- Fixed journal on which a small caster wheel turns, and the spacer that keeps the axle nut from pinching the wheel.
- Measured along the axle from the mid-plane: the fork's legs have their inner faces at ±14 mm and can be drawn in slightly by the nut.
- An M6 bolt passes through.
- At each end sits a steel disc, 0.8 mm thick with an 8.1 mm hole. It must be centred and clamped between this part and the leg.
- Wheel hub: polypropylene, 25.5 mm long with an 11 mm bore, greased. It needs 0.3 to 1 mm of side float and 0.1 to 0.3 mm of clearance.
- The set of wheel, discs and this part must slide between the legs by hand.
- Clamping force about 4.2 kN; wheel load 350 N rolling, 500 N at rest.
- 500,000 a year, indoors.

A length of cut tube would space the legs, but it wouldn't centre the discs. So each end gets a spigot, 8 mm across. It is 0.7 mm long against the disc's 0.8, so the leg presses on the disc and not on the spigot.

Between its shoulders the sleeve is 26.1 mm long. That gives the hub 0.6 mm of float. With two discs the stack is 27.7 mm, so it slips between the legs with 0.3 to spare.

The outside is 10.8 mm, for 0.2 clearance in the hub. The bore is 6.3 mm for the bolt. Each shoulder bears on the disc between 8.1 and 10.4 mm across, about 33 mm², so 4.2 kN gives some 125 MPa.

I cold form it from C10C: squared, extruded hollow, stepped from both ends and pierced. That gives square shoulders without turning. Zinc plating protects it, and a 0.2 mm chamfer eases it into the hub.

CAD program (FreeCAD, mm):

```python
"""Sleeve. The wheel's greased journal. Its spigots centre the guards, and the nut clamps these on its shoulders."""

import FreeCAD as App
import Part
from FreeCAD import Vector

FORK_T, FORK_W = 2, 32
GUARD_T = 0.8
SLEEVE_D, SLEEVE_BORE, SLEEVE_CHAMFER, SPIGOT_D, SPIGOT_L = 10.8, 6.3, 0.2, 8, 0.7
ENTRY = 0.3  # room to slide wheel and guards in between the legs, which the nut then draws shut
SLEEVE_L = FORK_W - 2 * FORK_T - ENTRY - 2 * GUARD_T  # between its shoulders
LENGTH = SLEEVE_L + 2 * SPIGOT_L

sleeve = Part.makeCylinder(SLEEVE_D / 2, SLEEVE_L, Vector(0, 0, -SLEEVE_L / 2))
rims = [e for e in sleeve.Edges if isinstance(e.Curve, Part.Circle)]
sleeve = sleeve.makeChamfer(SLEEVE_CHAMFER, rims)
sleeve = sleeve.fuse(Part.makeCylinder(SPIGOT_D / 2, LENGTH, Vector(0, 0, -LENGTH / 2)))
sleeve = sleeve.cut(Part.makeCylinder(SLEEVE_BORE / 2, LENGTH + 2, Vector(0, 0, -LENGTH / 2 - 1)))

result = sleeve.removeSplitter()
Part.show(result)
```
